In a battery pack, two cells side by side are followed by two more, end to end with them. We need the connection between the plus ends of one pair and the minus ends of the next. It carries 19 A in all, 9.5 A from each cell, at no more than 5 A a mm2.

Cells are 18.4 mm across, with axes 18.55 mm apart in a pair. The plus end is a cap 8 mm across that stands 0.3 mm proud of the can. The can itself is minus, so a card washer, 0.25 mm thick with a 10 mm hole, lies on it round the cap and keeps the link off it. Nothing may stand out past the cans, 9.2 mm from the axes, because a tube is shrunk over them. Keep the gap between the cell ends short. A sense wire is soldered on before the cells are joined, in the valley above and midway between the axes. The cells themselves may only be welded, from the open side. Quantity: 80,000 a year.

Once the cells lie end to end, no beam can reach between them. The link therefore starts flat, is welded to both pairs while they stand side by side, and is then folded once.

It has two equal leaves of nickel-plated copper, 0.25 mm thick, 33.6 x 13 mm. Each has four dimples and a slit at every cell, so that all the weld spots touch, and a 1.5 mm eye for the wire.

The fold carries everything. At 18 mm wide it has 4.5 mm2 and runs at 4.2 A a mm2; at 15 mm it would exceed the limit. Its inside radius is 0.25 mm. It lies below the axes and its outside ends 9.15 mm from them, just inside the cans. Opened flat, the two rows of weld spots are 2 x 8.65 + 1.2 = 18.5 mm apart, so 18.4 mm cells fit side by side. Less than 0.1 mm then parts the cans of the two pairs, and once the link is welded a touch would short the first pair. A polyimide film, 0.05 mm thick, therefore stands between them from before the welding until the fold. Folded, the cell ends are 1.3 mm apart. The blank comes from a progressive die.

The model, in FreeCAD:

```python
"""Fold link. Welded flat across two pairs of cells, then folded, which brings the pairs end to end.

Drawn folded. Up is +Y, and Z runs along the cells. EYE_Z is measured up from the axes, FOLD_Z down. The origin is midway between the axes and between the leaves.
"""

import FreeCAD as App
import Part
from FreeCAD import Vector

CELL_PITCH = 18.55
PAIR = [-CELL_PITCH / 2, CELL_PITCH / 2]
LINK_T = 0.25
LINK_H = 13
SLIT_L = 11
SLIT_W = 0.8
EYE_D = 1.5
EYE_Z = 5
LINK_END = 7.5
DIMPLE_D, DIMPLE_H, DIMPLE_PITCH = 0.6, 0.15, 3
FOLD_W, FOLD_R, FOLD_Z = 18, 0.25, 8.65  # unfolded, it spans two pairs of cells that stand side by side


def weld_spots(cells):
    return [(y + i * DIMPLE_PITCH / 2, k * DIMPLE_PITCH / 2) for y in cells for i in (-1, 1) for k in (-1, 1)]


def slot(length, width, x=0):
    """A round-ended plate, LINK_T thick, centred on x."""
    r = width / 2
    c = length / 2 - r
    edges = [
        Part.LineSegment(Vector(x - c, -r, 0), Vector(x + c, -r, 0)).toShape(),
        Part.Arc(Vector(x + c, -r, 0), Vector(x + c + r, 0, 0), Vector(x + c, r, 0)).toShape(),
        Part.LineSegment(Vector(x + c, r, 0), Vector(x - c, r, 0)).toShape(),
        Part.Arc(Vector(x - c, r, 0), Vector(x - c - r, 0, 0), Vector(x - c, -r, 0)).toShape(),
    ]
    return Part.Face(Part.Wire(edges)).extrude(Vector(0, 0, LINK_T))


def welded_strip(cells, height, end):
    """At each cell four dimples are the weld spots, and a slit lets them all lie down on it. A sense wire is soldered in the eye beforehand."""
    strip = slot(cells[-1] - cells[0] + 2 * end, height)
    slits = [slot(SLIT_L, SLIT_W, y) for y in cells]
    eye = Part.makeCylinder(EYE_D / 2, LINK_T, Vector(0, EYE_Z, 0))
    strip = strip.cut(slits + [eye])
    dimples = [
        Part.makeCone(DIMPLE_D / 2 + DIMPLE_H, DIMPLE_D / 2, DIMPLE_H, Vector(x, y, 0))
        for x, y in weld_spots(cells)
    ]
    return strip.fuse([d.translated(Vector(0, 0, LINK_T)) for d in dimples]).cut(dimples)


def make_cell_link():
    """The strip of one leaf, across the two cells of a pair."""
    return welded_strip(PAIR, LINK_H, LINK_END)


def link_leaf():
    """Half of a fold link, up to where the fold begins."""
    tab = Part.makeBox(FOLD_W, FOLD_Z - LINK_H / 2, LINK_T, Vector(-FOLD_W / 2, -FOLD_Z, 0))
    return make_cell_link().fuse(tab)


leaf = link_leaf()
upper = leaf.translated(Vector(0, 0, FOLD_R))
lower = leaf.mirror(Vector(0, 0, 0), Vector(0, 0, 1)).translated(Vector(0, 0, -FOLD_R))

x = -FOLD_W / 2
outer_r = FOLD_R + LINK_T
profile = Part.Wire([
    Part.Arc(Vector(x, -FOLD_Z, outer_r), Vector(x, -FOLD_Z - outer_r, 0), Vector(x, -FOLD_Z, -outer_r)).toShape(),
    Part.LineSegment(Vector(x, -FOLD_Z, -outer_r), Vector(x, -FOLD_Z, -FOLD_R)).toShape(),
    Part.Arc(Vector(x, -FOLD_Z, -FOLD_R), Vector(x, -FOLD_Z - FOLD_R, 0), Vector(x, -FOLD_Z, FOLD_R)).toShape(),
    Part.LineSegment(Vector(x, -FOLD_Z, FOLD_R), Vector(x, -FOLD_Z, outer_r)).toShape(),
])
fold = Part.Face(profile).extrude(Vector(FOLD_W, 0, 0))

result = upper.multiFuse([fold, lower]).removeSplitter()
Part.show(result)
```
